The head of a toy robot holds its cells, and this part is the upper shell. Datum is the joint plane with the lower shell, on the axis of the two ears; x points rearward. The lower shell is 51 mm wide and runs from x = -14.5 to 32.5. Two 2.2 mm tapping screws rise from it at x = -11.2 and 19.6, on the centre line, with tips 8.2 mm above the joint. The front one also clamps a 2 mm tongue of the face plate, centred on the joint; that plate's top edge is at 15.7 mm.

A battery holder, 24 by 52 by 12.6 mm, lies half in each shell from x = -8.6 and slides out to the left. Two 1.2 mm leads loop above it and follow it out. Ear covers, 27 mm across, seat 29 mm from the middle. The left one is the battery cap: its tongue, 4.4 mm wide and 1.2 mm thick, is centred on the joint and hooks 1 mm into the front of the collar. Its screw, at x = 23, enters a boss of the lower shell, 4.8 mm wide, that stands 2.9 mm above the joint in the left wall. It is handled and dropped indoors; 60,000 a year.

The shell must close over the holder, leave room for the leads and look like a head. ABS with 1.6 mm walls takes knocks and holds tapping screws.

The roof starts at the face plate's 15.7 mm and rises 2° rearward. That leaves over 7 mm above the holder for the lead loop. On the left the wall is open for the holder, with a notch 5 mm wide and 9 mm high for the leads. On the right a bulkhead about 1.4 mm thick shuts the cells in. Above the holder a solid one would be about 4 mm thick, two and a half times the wall, which slows cooling and invites sinks and voids. So it is cored there from below to about 1.7 mm, and two 1.2 mm ribs are left to hold the holder's end down.

Half collars, 25 mm across, carry the ear covers. Two 5 mm bosses hang from the roof with 1.75 mm pilots. The front one stops 1 mm above the joint, half the tongue's thickness, and so clamps it. The screws need pilots only to 9.4 mm above the joint, but the solid 5 to 6 mm of boss over such short ones would leave sink marks on the roof. So the pilots run up to 14 mm in front and 15 mm behind; that leaves the roof just under 2 mm thick there and keeps the marks faint.

All rooms open downward, so a two-plate mould without side cores makes it.

CAD program (FreeCAD, mm):

```python
"""Head top."""

import FreeCAD as App
import Part
from FreeCAD import Vector
from math import radians, sqrt, tan

WALL = 1.6
DRAFT, LEAST_DRAFT = 0.7, 0.5
SCREW_BOSS = 5
PILOT = 1.75
PILOT_ENDS = (14, 15)  # well past the screws' tips, so that no solid boss leaves a sink mark on the roof
ROOF_RISE = 2
HEAD_FRONT = -14.5
HEAD_REAR = 32.5
HEAD_HALF = 25.5
HEAD_TOP = 15.7
HEAD_SCREWS, TONGUE = (-11.2, 19.6), 2  # driven from below
EAR_SEAT = 29
EAR_SCREW = 23
HOLDER_SPAN = (-8.6, 15.4)
HOLDER_HALF = 26
HOLDER_HEIGHT = 12.6
COLLAR_FLAT = -10.3
BULKHEAD = 27.6
CAP_TONGUE = (1, 4.4, 1.2)
LEAD_X, LEAD_NOTCH = 3.4, (5, 9)  # the holder's leads leave its far end on top, and follow it out through a notch


def prism(x0, x1, y0, y1, z0, z1, draft=DRAFT):
    """The rectangle, true to size at z0, drawn up to z1 with draft."""
    d = (z1 - z0) * tan(radians(draft))
    # A wedge tapers along y, so it is made lying down and then stood up
    wedge = Part.makeWedge(x0, z0, -y1, -y1 + d, x0 + d, x1, z1, -y0, -y0 - d, x1 - d)
    return wedge.rotated(Vector(0, 0, 0), Vector(1, 0, 0), 90)


def peg(x, d, z0, z1, draft=DRAFT):
    """A round prism on the middle line, true to size at z0."""
    height = abs(z1 - z0)
    return Part.makeCone(d / 2, d / 2 - height * tan(radians(draft)), height, Vector(x, 0, z0), Vector(0, 0, z1 - z0))


def roof(x):
    """The height of the roof at x."""
    return HEAD_TOP + (x - HEAD_FRONT) * tan(radians(ROOF_RISE))


def ear(grow, y0, y1):
    """Round in front, with a tab behind that covers the end of the battery holder."""
    radius, half = 12.5 + grow, 8.6 + grow
    x = sqrt(radius ** 2 - half ** 2)
    arc = Part.Arc(Vector(x, y0, half), Vector(-radius, y0, 0), Vector(x, y0, -half)).toShape()
    tab = Part.makePolygon([
        Vector(x, y0, -half),
        Vector(17.9 + grow, y0, -half),
        Vector(18 + grow, y0, 0),
        Vector(17.9 + grow, y0, half),
        Vector(x, y0, half),
    ])
    return Part.Face(Part.Wire([arc] + tab.Edges)).extrude(Vector(0, y1 - y0, 0))


def head_bulk(wall=0):
    """The top of the head, or with wall its room."""
    height, radius = 20, 4 - wall
    rear, half = HEAD_REAR - wall, HEAD_HALF - wall
    solid = prism(HEAD_FRONT - 9, rear, -half, half, 0, height, 1)
    # The rear corners are rounded, with the same draft
    for side, turn in ((1, 0), (-1, -90)):
        place = App.Placement(Vector(rear - radius, side * (half - radius), 0), App.Rotation(Vector(0, 0, 1), turn))
        corner = Part.makeBox(2 * radius, 2 * radius, height)
        corner.Placement = place
        rounded = Part.makeCone(radius, radius - height * tan(radians(1)), height, Vector(0, 0, 0), Vector(0, 0, 1), 90)
        rounded.Placement = place
        solid = solid.cut(corner).fuse(rounded)
    solid = solid.removeSplitter()

    above = Part.Face(Part.makePolygon([
        Vector(-30, -40, roof(-30) - wall),
        Vector(40, -40, roof(40) - wall),
        Vector(40, -40, 30),
        Vector(-30, -40, 30),
        Vector(-30, -40, roof(-30) - wall),
    ])).extrude(Vector(0, 80, 0))
    solid = solid.cut(above).Solids[0]

    # All edges of the roof but the front one, which lies beyond the face opening
    top = max(solid.Faces, key=lambda f: f.CenterOfMass.z)
    return solid.makeFillet(3.2 - wall, [e for e in top.Edges if e.BoundBox.XMax > HEAD_FRONT])


def head_half():
    """The shell with its ear collars, open toward the face."""
    collars = ear(0, -EAR_SEAT - 1, EAR_SEAT + 1).common(prism(-20, 20, -EAR_SEAT, EAR_SEAT, 0, HEAD_TOP))
    half = head_bulk().fuse(collars).removeSplitter()
    half = half.cut(head_bulk(WALL))
    # The holder's bay is open on the left only: a bulkhead shuts the right collar
    bay = ear(-1.4, -35, 35).cut(prism(-20, 20, 0.05 - HEAD_HALF, BULKHEAD, 0, HEAD_TOP, -DRAFT))
    half = half.cut(bay.common(prism(COLLAR_FLAT, 20, -40, 40, 0, HEAD_TOP)))
    half = half.cut(prism(HOLDER_SPAN[0] - 0.25, HOLDER_SPAN[1] + 0.25, -27, HOLDER_HALF + 0.2, 0, HOLDER_HEIGHT / 2 + 0.15))
    reach, width, thick = CAP_TONGUE
    half = half.cut(prism(COLLAR_FLAT - reach - 0.15, COLLAR_FLAT + 0.5, -HOLDER_HALF - thick - 0.2, 0.1 - HOLDER_HALF, 0, width / 2 + 0.15))
    half = half.cut(prism(HEAD_FRONT - 12, HEAD_FRONT, -30, 30, 0, HEAD_TOP + 1, -0.55))
    return half.removeSplitter()


def make_head_top():
    top = head_half()
    for x, low, end in zip(HEAD_SCREWS, (TONGUE / 2, 0), PILOT_ENDS):
        top = top.fuse(peg(x, SCREW_BOSS, roof(x) - 1, low)).removeSplitter()
        top = top.cut(peg(x, PILOT, low, end, LEAST_DRAFT))
    top = top.cut(prism(EAR_SCREW - 2.6, EAR_SCREW + 2.6, -30, -20, 0, 3.1))
    top = top.cut(prism(LEAD_X - LEAD_NOTCH[0] / 2, LEAD_X + LEAD_NOTCH[0] / 2, -HEAD_HALF - 3, -HEAD_HALF + 3, 0, LEAD_NOTCH[1]))
    # Cores in the bulkhead above the holder; the two ribs between them hold the holder's end down
    for front, rear in ((-8, -5.6), (-4.4, 4.4), (5.6, 8)):
        core = prism(front, rear, HEAD_HALF - WALL - 1, HOLDER_HALF, HOLDER_HEIGHT / 2, HEAD_TOP)
        top = top.cut(core.common(ear(-WALL, 0, HOLDER_HALF + 1)))
    return top.removeSplitter()


result = make_head_top()
Part.show(result)
```
